This is the fixed figure of a pedalling ornament: bicycle, torso and head, seen from the side. Datum: midway between the wheels at deck level, x rearward, z up.

- **Deck:** two slots, 7.9 × 3 mm and 3 mm deep, at x -39 and 41.5; pushed in by thumb, no glue. The slots' 3 mm width is set to each batch's measured sheet thickness. The motor hangs in a window beside the figure, from x 14.2 to 34.4.
- **Gearbox:** 25 g, flat against one face, its weight about 12 mm out. It presses in with a ribbed sleeve (5.06 mm over the ribs) at (8.5, 21.5) and a stud (2.46 mm) at (33, 3.5).
- **Pins:** 2 mm, at hip (18, 61), shoulder (1.5, 89.5) and handlebar (-35, 61.5), each located by a 6 mm ring against both faces.
- **Knees:** 6 mm rings pass 0.1 mm off each face, 32.5 mm from the hip, between 19.7 and 39.4 degrees below forward level. Nothing may cross there.

Keep it under 120 mm high and 150 mm long. Sunny sill, 2,000 a year.

One flat outline does the whole job, so wheels, frame, torso and head are cut as a single piece of 3 mm clear acrylic. That leaves no joints to align, and a laser needs no tool for 2,000 a year.

The top tube's centre is at 55 mm. The knee ring's top reaches about 53.05 mm and the tube's underside is at 53.5 mm, so it clears by 0.45 mm.

The gearbox holes are reamed to 5 and 2.4 mm, so the plugs' ribs take up the 0.06 mm. An 11 mm bracket leaves 3 mm of wall round the sleeve. The stud gets a 7 mm boss in the rear rim, which stands on the deck. The pin holes are an easy 2.25 mm, since the rings do the locating.

Two slit tabs under the wheels press into the deck, with shoulders at least 11.6 mm wide above them. The front slit leaves only 1.7 mm of rim, the thinnest place. Sharp inside corners are rounded to 0.5 mm.

CAD program (CadQuery, mm):

```python
"""Bicycle, drawn flat: x and origin as in the brief, y is the brief's z (up), and the sheet lies from z = 0 to SHEET."""

from math import atan2, cos, degrees, dist, radians, sin, tan
import cadquery as cq

SHEET = 3
RUN_D = 2.25  # hole that runs or slips on a pin
TAB_W, SHOULDER_W = 8, 1.8
TAB_SLIT_W, TAB_SLIT_REACH = 1, 2.3  # parts a tab into two springy prongs, and runs on past its root
TAB_LEAD_L, TAB_LEAD_ANGLE = 1, 15
RELIEF_R = 0.4  # in the corners of slots and at the roots of tabs
INSIDE_R = 0.5  # inside corners of the cut figures
RING_D = 6  # rings, and the eyes round the pin holes
WHEELBASE, WHEEL_D, RIM = 78, 43, 4
AXLE_H = WHEEL_D / 2
WHEEL_XS = (-WHEELBASE / 2, WHEELBASE / 2)
WHEEL_TAB_XS = (WHEEL_XS[0], WHEEL_XS[1] + 2.5)  # the rear slot keeps a sheet's thickness from the motor's window
TUBE, HEAD_TUBE, TORSO, NECK = 3, 4.3, 5, 4
FORK_TIP, STEERING, FORK_L, STEERER_L = (-38.3, 20), 74, 21.5, 40.5
TOP_TUBE_H, DOWN_TUBE_AT = 55, 29.5  # the down tube leaves the steerer so far from the fork's tip
CRANK, DROPOUT, SEAT = (8.5, AXLE_H), (37.5, AXLE_H), (17, TOP_TUBE_H)
HIP = (18, 61)
SHOULDER = (1.5, 89.5)
HANDLEBAR = (-35, 61.5)
HEAD, HEAD_D, HEAD_HOLE = (-5, 102.5), 13.5, 8.5
SADDLE, SADDLE_W, SADDLE_H = (16.5, 60), 8.5, 10
BRACKET_D = 11  # round the sleeve's hole
SLEEVE_SEAT, STUD_SEAT = 5, 2.4  # reamed holes in the bicycle for the gearbox's sleeve and stud
STUD_BOSS_D = 7  # in the rear wheel's rim; it stands on the base
STUD = (33, STUD_BOSS_D / 2)


def polar(origin, length, angle):
    return origin[0] + length * cos(radians(angle)), origin[1] + length * sin(radians(angle))


def heading(a, b):
    return degrees(atan2(b[1] - a[1], b[0] - a[0]))


def at(point, angle=0):
    """A workplane on the sheet's underside, centred on a point and turned by an angle."""
    return cq.Workplane("XY").transformed(offset=(point[0], point[1], 0), rotate=(0, 0, angle))


def bar(a, b, width):
    """A round-ended bar from a to b."""
    middle = ((a[0] + b[0]) / 2, (a[1] + b[1]) / 2)
    return at(middle, heading(a, b)).slot2D(dist(a, b) + width, width).extrude(SHEET)


def discs(points, diameter):
    """A disc as thick as the sheet at each point."""
    return cq.Workplane("XY").pushPoints(points).circle(diameter / 2).extrude(SHEET)


def rounded(point, length, width, radius, angle=0):
    """A plate with rounded corners, centred on a point."""
    return at(point, angle).box(length, width, SHEET, centered=(True, True, False)).edges("|Z").fillet(radius)


def tab(x):
    """A tab from (x, 0) downward through the base, with its lead-ins."""
    half, lead = TAB_W / 2, TAB_LEAD_L * tan(radians(TAB_LEAD_ANGLE))
    side = [(half, 0), (half, TAB_LEAD_L - SHEET), (half - lead, -SHEET)]
    return at((x, 0)).polyline(side + [(-px, py) for px, py in side[::-1]]).close().extrude(SHEET)


def inside_corner(solid):
    """A test for upright edges that have material on more than half of the way round."""

    def test(edge):
        c = edge.Center()
        around = [polar((c.x, c.y), 0.05, a + 3) for a in range(0, 360, 15)]
        return sum(solid.isInside(cq.Vector(x, y, SHEET / 2)) for x, y in around) > 13

    return test


def steerer(length):
    return polar(FORK_TIP, length, STEERING)


top_tube_front = steerer((TOP_TUBE_H - FORK_TIP[1]) / sin(radians(STEERING)))

wheels = [(x, AXLE_H) for x in WHEEL_XS]
bicycle = discs(wheels, WHEEL_D).cut(discs(wheels, WHEEL_D - 2 * RIM))
bicycle = (
    bicycle
    .union(rounded(steerer(FORK_L / 2), FORK_L + 1, TUBE, 1, STEERING))  # fork
    .union(rounded(steerer((FORK_L + STEERER_L) / 2), STEERER_L - FORK_L + 2, HEAD_TUBE, 1, STEERING))  # head tube
    .union(bar(steerer(STEERER_L - 1), HANDLEBAR, TUBE))  # stem
)
for a, b in (
    (top_tube_front, SEAT),
    (steerer(DOWN_TUBE_AT), CRANK),
    (CRANK, SEAT),
    (CRANK, DROPOUT),
    (DROPOUT, (HIP[0], TOP_TUBE_H)),
):
    bicycle = bicycle.union(bar(a, b, TUBE))
bicycle = (
    bicycle
    .union(rounded(SADDLE, SADDLE_W, SADDLE_H, RING_D / 4))  # saddle and hips
    .union(bar(HIP, SHOULDER, TORSO))
    .union(bar(SHOULDER, HEAD, NECK))
    .union(discs([HIP, SHOULDER, HANDLEBAR], RING_D))
    .union(discs([CRANK], BRACKET_D))
    .union(discs([STUD], STUD_BOSS_D))
)
for x in WHEEL_TAB_XS:  # shoulders that stand on the base
    bicycle = bicycle.union(at((x, 0)).box(TAB_W + 2 * SHOULDER_W, RIM / 2, SHEET, centered=(True, False, False)))
bicycle = (
    bicycle
    .union(at((STUD[0], 0)).box(WHEEL_TAB_XS[1] - STUD[0], RIM / 2, SHEET, centered=False))
    .union(discs([HEAD], HEAD_D))
    .cut(discs([HEAD], HEAD_HOLE))
)
bicycle = bicycle.edges("|Z").filter(inside_corner(bicycle.val())).fillet(INSIDE_R)

for x in WHEEL_TAB_XS:
    # the reliefs at the tab's root, the tab, and the round-ended slit up its middle
    root = TAB_W / 2 + RELIEF_R
    bicycle = (
        bicycle
        .cut(discs([(x - root, 0), (x + root, 0)], 2 * RELIEF_R))
        .union(tab(x))
        .cut(bar((x, TAB_SLIT_REACH - TAB_SLIT_W / 2), (x, -SHEET), TAB_SLIT_W))
    )

bicycle = (
    bicycle
    .cut(discs([CRANK], SLEEVE_SEAT))
    .cut(discs([STUD], STUD_SEAT))
    .cut(discs([HIP, SHOULDER, HANDLEBAR], RUN_D))  # a ring on each side holds the pin
)

result = bicycle
```
